Both shoulders of a toy robot wear a blue armour plate on top. The shoulders are mirror images, each parted in a vertical plane through its axis. From the arm's inner face outward, the shell's top line stands above the axis by 23.4 mm at 6.4 mm, 22 at 13.4, 17.5 at 23.4, 9.5 at 33.4 and 2 at 39.4. Over that length the shell, which is rounded, narrows from 48 to 23 mm from front to rear; it ends at 42 mm. A 3.1 mm hole lies in the parting plane, 28 mm out and 14 mm up, and leans 37° outward from the vertical. A lamp housing fills the top up to 15.8 mm out. The plate meets only knocks; 200,000 are wanted each year.

Since left and right mirror each other about the robot's middle, I make the plate symmetrical about the parting plane, so that it fits either. One tool then serves both shoulders and all 200,000 pieces.

It is moulded in blue ABS, so it needs no paint, and is cemented on. The plate is 1.3 mm thick and follows the shell at 0.15 mm, and it bridges the joint between the arm's halves and hides it. A raised band along the middle, 0.6 mm higher, breaks up the surface.

The outline is about 33 mm long and 40 mm wide. It starts just outside the lamp housing and narrows toward the arm's outer end.

A single peg, 2.8 mm at its tip, enters the 3.1 mm hole. It is square to the plate, which is also the direction in which the mould opens, so no side core is needed.

The part in build123d (millimetres):

```python
"""Shoulder plate. Z is square to it and leans 37° outward from the vertical; X runs outward down the slope.
The origin lies on the shoulder's axis at the robot's centre, 42.6 mm inward of the arm's inner face."""

import math
from bisect import bisect
from itertools import accumulate
from build123d import *

TRIM = 1.3  # thickness of the pegged-on armour plates
DRAFT = 1.5
RIB_DRAFT = 0.6
SKIRT = 3  # how far a form runs on past the parting before it is trimmed
ARM_IN = 42.6  # inner face of the arm
SHOULDER = [(ARM_IN, -26, 23.5, 24, 2.2), (49, -25.4, 23.4, 23.8, 2.2), (56, -21.5, 22, 22.8, 2.3), (66, -18.6, 17.5, 20.6, 2.4), (76, -16, 9.5, 16.2, 2.4), (82, -13.6, 2, 11.4, 2.4), (84.6, -11, -2.5, 6.4, 2.4)]  # from the robot's centre
SHOULDER_PLATE, SHOULDER_PLATE_TILT = [(35.1, 12, 2), (42.4, 21, 4), (54, 20.6, 2), (59, 15.6, 1), (64.4, 14, 2), (68, 7, 2)], 37
SUB = Mode.SUBTRACT


def tan(angle):
    return math.tan(math.radians(angle))


def polar(radius, angle, centre=(0, 0)):
    return centre[0] + radius * math.cos(math.radians(angle)), centre[1] + radius * math.sin(math.radians(angle))


def both_sides(half):
    """An outline that is symmetric about X, from its corners on the +Y side."""
    return [*half, *((p[0], -p[1], *p[2:]) for p in half[::-1] if p[1])]


def outline(corners, z, inset=0.0, smooth=False):
    """A closed wire at height z, moved in by inset: corners (x, y, radius), or a spline's control points."""
    points = [Vector(c[0], c[1], z) for c in corners]
    count = len(points)
    turn = math.copysign(1, sum(points[k - 1].cross(p).Z for k, p in enumerate(points)))
    ways = [(p - points[k - 1]).normalized() for k, p in enumerate(points)]
    pairs = [(ways[k], ways[(k + 1) % count]) for k in range(count)]
    points = [p + Vector(0, 0, turn).cross(a + b) * (inset / (1 + a.dot(b))) for p, (a, b) in zip(points, pairs)]
    if smooth:
        ring, half = points * 2, count // 2
        knots = [0] * 3 + list(range(half + 1)) + [half] * 3
        clamped = lambda a, b, c: [(a + b * 4 + c) / 6, (b * 2 + c) / 3]
        return Wire([Edge.make_bspline([*clamped(ring[k - 1], ring[k], ring[k + 1]), *ring[k + 1:k + half], *clamped(ring[k + half + 1], ring[k + half], ring[k + half - 1])[::-1]], knots, 3) for k in (0, half)])
    ends, edges = [], []
    for k, (corner, p, (a, b)) in enumerate(zip(corners, points, pairs)):
        if len(corner) < 3 or not corner[2]:
            ends.append((p, p))
            continue
        radius = max(corner[2] - inset * math.copysign(1, turn * a.cross(b).Z), 0.2)
        room = 0.49 * min((p - points[k - 1]).length, (points[(k + 1) % count] - p).length)
        back = min(radius * tan(a.get_angle(b) / 2), room)
        ends.append((p - a * back, p + b * back))
    for k, (start, end) in enumerate(ends):
        edges.append(Edge.make_line(ends[k - 1][1], start))
        if start is not end:
            edges.append(Edge.make_tangent_arc(start, ways[k], end))
    return Wire(edges)


def layers(corners, levels, smooth=False, ruled=True):
    """A loft through one outline at levels (z, inset)."""
    return Solid.make_loft([outline(corners, z, inset, smooth) for z, inset in levels], ruled)


def turned(profile, at=(0, 0, 0), axis=(0, 0, 1), seam=None):
    """A solid of revolution from corners (radius, height, corner radius)."""
    place = Plane(at, x_dir=seam, z_dir=axis) if seam else Plane(at, z_dir=axis)
    return place * Solid.revolve(Plane.XZ * Face(outline(profile, 0)), 360, Axis.Z)


def pin(at, d, tip, root, draft=RIB_DRAFT, lead=0.0):
    """A round post or core pin along Z that is d across at its tip, with a lead-in chamfer there."""
    way = math.copysign(lead, root - tip)
    nose = [(d / 2 - lead, tip), (d / 2, tip + way)] if lead else [(d / 2, tip)]
    return turned([(0, tip), *nose, (d / 2 + abs(root - tip) * tan(draft), root), (0, root)], (at[0], at[1], 0), seam=(0.8, 0.6, 0))


def through(rows):
    """The values of rows at any x, on curves that pass through them and never overshoot."""
    xs = [r[0] for r in rows]
    rates = [[(v - u) / (b[0] - a[0]) for u, v in zip(a, b)] for a, b in zip(rows, rows[1:])]
    slopes = [rates[0], *([2 * p * q / (p + q) if p * q > 0 else 0 for p, q in zip(a, b)] for a, b in zip(rates, rates[1:])), rates[-1]]

    def at(x):
        x = min(max(x, xs[0]), xs[-1])
        k = min(bisect(xs, x), len(xs) - 1) - 1
        h = xs[k + 1] - xs[k]
        t = (x - xs[k]) / h
        return [(1 + 2 * t) * (1 - t) ** 2 * a + t * (1 - t) ** 2 * h * p + t * t * (3 - 2 * t) * b + t * t * (t - 1) * h * q for a, b, p, q in zip(rows[k], rows[k + 1], slopes[k], slopes[k + 1])]
    return at


def quarter(n):
    """Control points of a quarter section from its side to its crown. n: 2 an ellipse, 3 full, 6 nearly square."""
    raw = [[v ** (2 / n) for v in polar(1, angle)] for angle in (11, 34, 56, 79)]
    return [(a / raw[0][0], b / raw[-1][1]) for a, b in raw]


def hull(rows, inset=0.0, floor=-SKIRT, count=10, whole=False):
    """Half of a flowing body along X, drafted down to floor (or both halves, if whole), and moved in by inset.
    Rows: (x, y0, y1, top, n at y0, n at y1, height of the widest line)."""
    at = through([(*r[:5], r[5] if len(r) > 5 else r[4], r[6] if len(r) > 6 else 0) for r in rows])
    first, last, pick = rows[0][0] + inset, rows[-1][0] - inset, min if inset > 0 else max

    def moved(x):
        ring = [(at(x + inset * math.sin(k * math.pi / 24)), inset * math.cos(k * math.pi / 24)) for k in range(-12, 13)]
        return x, -pick(-r[1] - d for r, d in ring), pick(r[2] - d for r, d in ring), pick(r[3] - d for r, d in ring), *at(x)[4:]
    fine = [moved(first + (last - first) * k / 120) for k in range(121)]
    run = [0, *accumulate(math.hypot(b[0] - a[0], max(abs(v - u) for u, v in zip(a[1:4], b[1:4]))) for a, b in zip(fine, fine[1:]))]
    spread, sections = through([(s, r[0]) for s, r in zip(run, fine)]), []
    for k in range(count):
        x, y0, y1, top, n0, n1, base = moved(spread(run[-1] * k / (count - 1))[1])
        middle, half, high = (y0 + y1) / 2, (y1 - y0) / 2, top - base
        lean = min(tan(DRAFT), 0.3 * half / high)
        side = lambda n: [(1, 0 if whole else floor - base), (1, 0.08 * high if whole else (floor - base) / 4), *((a, b * high) for a, b in quarter(n))]
        points = [(-a, h) for a, h in side(n0)] + side(n1)[::-1]
        tilt = 0 if whole else tan(DRAFT) * math.cos(math.pi * k / (count - 1)) ** 3
        points = [Vector(x + tilt * h, middle + a * (half - lean * h), base + h) for a, h in points]
        crown = Edge.make_bspline(points, [0] * 3 + list(range(10)) + [9] * 3, 3)
        sections.append(Wire([crown, crown.mirror(Plane.XY) if whole else Edge.make_line(points[-1], points[0])]))
    return Solid.make_loft(sections)


def patch(form, corners, floor=0.5):
    """The part of a form that lies within an outline: a raised panel when the form is grown."""
    return form & layers(corners, [(floor, 0), (floor + 60, 60 * tan(RIB_DRAFT))])


def plate_place():
    """Square to the shoulder's armour plate, in the shoulder's axes."""
    return Rot(0, 0, -SHOULDER_PLATE_TILT) * Rot(-90, 0, 0)


def shoulder_skin(inset):
    return plate_place().inverse() * hull(SHOULDER, inset, count=16, whole=True)


with BuildPart() as plate:
    add([patch(shoulder_skin(-TRIM - 0.15), both_sides(SHOULDER_PLATE), 47), patch(shoulder_skin(-TRIM - 0.75), both_sides([(35.9, 7), (66.6, 5)]), 30)])
    add(shoulder_skin(-0.15), mode=SUB)
    add(pin((48, 0), 2.8, 51, 55, lead=0.3))  # peg

result = plate.part
```
